Design the fixed front of a mains-powered benchtop heat sealer, 1,000 a year. Dimensions in mm: x from the middle, z from the bench, y forward from the steel frame's front face.

- Case behind: 171 wide, z 18 to 362, its top corners cut off from x ±76 at the top to z 351.5 at the sides.
- Frame: screw holes at x ±70, z 32 and 322, reached from the rear.
- Drawer front: 162.6 × 66, centred at z 129, passes through. A trip bar 151.2 wide moves above it, z 163.5 to 168.1.
- Control board: front face at y 44, holes at x ±38, z 234 and x ±68, z 184.
- On the board, at z 219.5: a 41.5 knob with its back at y 58.5, and 17.6 buttons at x ±60. A 26 × 2.4 light guide at z 177.5.
- Window: 170 × 49.2 × 1.5 on 0.5 tape, leaning back 21.5°, centred at y 42, z 290.5, with a display behind.
- Sides: flat 2 mm cheeks, z 27 to 347.

Wiped with 70% ethanol.

Window, board, drawer and cheeks all need their place on one front, so it is a single moulding. PC-ABS V0 is flame retardant, which suits a mains enclosure.

The wall is 2.5 mm. Where the window's 2 mm recess and the dish round the knob sink in, the inside steps back too, so the wall keeps its thickness and cools evenly. The dish puts its floor 1 mm behind the knob.

The drawer opening is 164 × 68.5 mm, leaving 0.7 mm each side of the drawer front and 1 mm below. A step 152 mm wide above it takes the trip bar. Button holes are 18.4 mm.

Four 7 mm bosses with 2.8 mm cores meet the frame, and four of 6 mm with 2.35 mm cores carry the board. All point rearwards, so they release with the mould and no screw shows in front. The outer sides have 0.6° of draft.

The sides are open where the cheeks go, with 3 mm ledges along the cheeks' front edges, above and below the drawer opening, for the cement.

The model, in CadQuery:

```python
"""Bezel. y = 0 is the frame's front face; y runs rearwards here, so the brief's forward distances are negative."""

from math import atan2, cos, pi, radians, sin, tan
import cadquery as cq

WIDTH = 171
HEIGHT = 362
HALF = WIDTH / 2
CORNER_X = 76
CORNER_Z = 351.5
STRIP_Z = 347
FRONT, CROWN, WALL, DRAFT, CHIN_Z = -62, 700, 2.5, 0.6, 18
TILT, WINDOW_AT = 21.5, (0, -42.2, 290.5)
SLOPE = cq.Plane(origin=WINDOW_AT, xDir=(1, 0, 0), normal=(0, -cos(radians(TILT)), sin(radians(TILT))))
CHIN = (HALF, -55, 75), (HALF, -11, 22), (28, -61, CHIN_Z)
CHEEK = [(0, 27.2), (-9, 27.5, 3), (-50.5, 77.5, 8), (-50.5, 253, 45), (-13.5, STRIP_Z - 0.3, 5), (0, STRIP_Z)]  # y, z and radius
CHEEK_X = 82.8
LEDGE = 3
WINDOW_H = 50
T_WINDOW = 1.5
T_TAPE = 0.5
VIEW = (118, 39)
RECESS = T_WINDOW + T_TAPE
OPENING_W, OPENING_Z, LINTEL_Z, BAR_W, BAR_TOP = 164, 95, 163.5, 152, 168.5
KNOB_Z = 219.5
KNOB_D = 41.5
DISH_D = 56
DISH_Y = -57.5
BUTTON_X = 60
BUTTON_D = 17.6
LAMP_Z, LAMP, SCOOP_R, SCOOP_H = 177.5, (26, 2.4), 400, 5.5
BEZEL_SCREW_X = 70
BEZEL_SCREW_ZS = (32, 322)
PANEL_Y = -44
PANEL_SCREWS = [(s * x, z) for s in (1, -1) for x, z in ((38, 234), (68, 184))]
KEYS = [(-BUTTON_X, KNOB_Z), (BUTTON_X, KNOB_Z)]
FORE = cq.Vector(0, -1, 0)
SIDES = (1, -1)


def cones(points, r1, r2, height):
    """Cones that run forward from points."""
    return cq.Workplane(
        obj=cq.Compound.makeCompound([cq.Solid.makeCone(r1, r2, height, cq.Vector(*p), FORE) for p in points])
    )


def bosses(points, d, pilot, inside):
    """Cored screw bosses that run forward from points to the wall of the room inside."""
    posts = cones(points, d / 2, d / 2 + 0.4, 40)
    return posts.cut(cones(points, pilot / 2, pilot / 2 - 0.36, 40)).intersect(inside)


def crown(apex, wall=0):
    """All that lies behind the curved front, or behind its wall."""
    return cq.Workplane("XY", origin=(0, apex + CROWN, -2 * HEIGHT)).circle(CROWN - wall).extrude(4 * HEIGHT)


def front_view(inset):
    """The rounded outline of the body, drawn in by inset."""
    lean = atan2(HALF - CORNER_X, HEIGHT - CORNER_Z)
    right = [
        (HALF - inset, CHIN_Z + inset),
        (HALF - inset, CORNER_Z - inset * tan(lean / 2)),
        (CORNER_X - inset * tan(pi / 4 - lean / 2), HEIGHT - inset),
    ]
    points = right + [(-x, z) for x, z in right[::-1]]
    return cq.Sketch().polygon([*points, points[0]]).vertices().fillet(4 - inset).reset()


def is_crease(e):
    """Whether an edge is a long crease across the curved front."""
    return (
        e.geomType() == "ELLIPSE"
        and e.Length() > 50
        and e.Center().z > CHIN_Z + 5
        and abs(e.Center().x) < CORNER_X
    )


def bezel_body(wall=0):
    a, b, c = (cq.Vector(*p) for p in CHIN)
    n = (c - a).cross(b - a)
    facets = [cq.Plane(origin=(s * a.x, a.y, a.z), normal=(s * n.x, n.y, n.z)) for s in SIDES]
    depth = 5 - FRONT
    far = front_view(wall + depth * tan(radians(DRAFT))).moved(cq.Location(cq.Vector(0, 0, depth)))
    body = cq.Workplane("XZ").placeSketch(front_view(wall), far).loft()
    body = body.intersect(crown(FRONT, wall))
    for plane in (SLOPE, *facets):
        body = body.cut(cq.Workplane(plane).workplane(offset=-wall).rect(4 * HEIGHT, 4 * HEIGHT).extrude(2 * HEIGHT))
    body = body.edges().filter(is_crease).edges(">Z").fillet(50 - wall)
    body = body.edges().filter(lambda e: is_crease(e) and e.Center().z < OPENING_Z).fillet(12 - wall)
    if not wall:
        walls = [f for f in body.faces().vals() if abs(f.normalAt().y) < 0.1]
        edges = [e for f in walls for e in f.Edges()]
        rim = [e for e in edges if e.Center().y < -1 and sum(e.isSame(other) for other in edges) == 1]
        body = body.newObject(rim).fillet(1.5)
    return body


def cheek_outline():
    corners = [corner[:2] for corner in CHEEK[::-1]]
    outline = cq.Sketch().polygon([*corners, corners[0]])
    for y, z, radius in CHEEK[1:-1]:
        outline = outline.vertices(cq.selectors.NearestToPointSelector((y, z, 0))).fillet(radius).reset()
    return outline


def dish(wall=0):
    """The hollow round the knob."""
    return cones(
        [(0, DISH_Y + wall, KNOB_Z)],
        KNOB_D / 2 + 1.5 + wall / 2,
        DISH_D / 2 + wall * 1.5,
        DISH_Y - FRONT + wall,
    )


def window_slab(offset, width, height, depth):
    """A sheet parallel to the window, swept forward by depth."""
    sheet = cq.Workplane(SLOPE).workplane(offset=offset).rect(width, height).val()
    return cq.Workplane(obj=cq.Solid.extrudeLinear(sheet, [], FORE * depth))


def view_outline(flare):
    """The rounded view through the window, grown by flare."""
    return (
        cq.Sketch()
        .rect(VIEW[0] + 2 * flare, VIEW[1] * band / WINDOW_H + 2 * flare)
        .vertices()
        .fillet(1 + flare)
        .reset()
    )


band = WINDOW_H * cos(radians(TILT))
core = bezel_body(1)
room = bezel_body(WALL)
cheeks = cq.Workplane("YZ").placeSketch(cheek_outline()).extrude(WIDTH, both=True)

# behind the cheeks
ledges = cq.Workplane("ZX", origin=(0, FRONT, 0))
for z0, z1 in ((32, OPENING_Z - 2), (BAR_TOP, STRIP_Z - 5)):
    ledges = ledges.pushPoints([((z0 + z1) / 2, s * CHEEK_X) for s in SIDES]).rect(z1 - z0, 3.6)
ledges = ledges.extrude(-FRONT, taper=DRAFT).intersect(core).cut(cheeks.translate((0, LEDGE, 0)))

# keeps the wall under the window
pad = window_slab(-WALL - RECESS, WIDTH, WINDOW_H + 6, RECESS + 1).intersect(core)

bezel = bezel_body().cut(room).cut(cheeks).union(ledges)
for s in SIDES:
    bezel = bezel.cut(cq.Workplane("YZ", origin=(s * CHEEK_X, 0, 0)).placeSketch(cheek_outline()).extrude(s * 5))
bezel = bezel.union(pad).union(dish(WALL).intersect(core)).cut(dish())
bezel = bezel.union(bosses([(s * BEZEL_SCREW_X, 0, z) for s in SIDES for z in BEZEL_SCREW_ZS], 7, 2.8, room))
bezel = bezel.union(bosses([(x, PANEL_Y, z) for x, z in PANEL_SCREWS], 6, 2.35, room))

# window
bezel = bezel.cut(window_slab(-RECESS, WIDTH + 2, WINDOW_H + 0.4, 5))
bezel = bezel.cut(
    cq.Workplane("XZ", origin=(0, -20, WINDOW_AT[2] - 1))
    .placeSketch(
        view_outline(0),
        view_outline(40 * tan(radians(DRAFT))).moved(cq.Location(cq.Vector(0, 0, 40))),
    )
    .loft()
)

# opening and the bar above it
bezel = bezel.cut(
    cq.Workplane("XZ", origin=(0, -50, (OPENING_Z + LINTEL_Z) / 2))
    .rect(OPENING_W, LINTEL_Z - OPENING_Z)
    .extrude(15)
    .edges("|Y")
    .fillet(3)
)
bezel = bezel.cut(
    cq.Workplane("XZ", origin=(0, -50, LINTEL_Z)).rect(BAR_W, 2 * (BAR_TOP - LINTEL_Z)).extrude(15)
)

# lamp, knob and buttons
bezel = bezel.cut(
    cq.Workplane("XZ", origin=(0, -50, 0))
    .pushPoints([(0, LAMP_Z)])
    .rect(LAMP[0] + 0.2, LAMP[1] + 0.2)
    .pushPoints([(0, KNOB_Z)])
    .circle(4.5)
    .pushPoints(KEYS)
    .circle(BUTTON_D / 2 + 0.4)
    .extrude(15)
)
bezel = bezel.cut(cones([(x, FRONT + 3.2, z) for x, z in KEYS], BUTTON_D / 2 + 0.4, BUTTON_D / 2 + 1.9, 3))
bezel = bezel.cut(
    cq.Workplane("XY", origin=(0, FRONT + 1 - SCOOP_R, LAMP_Z - SCOOP_H / 2)).circle(SCOOP_R).extrude(SCOOP_H)
)

result = bezel
```
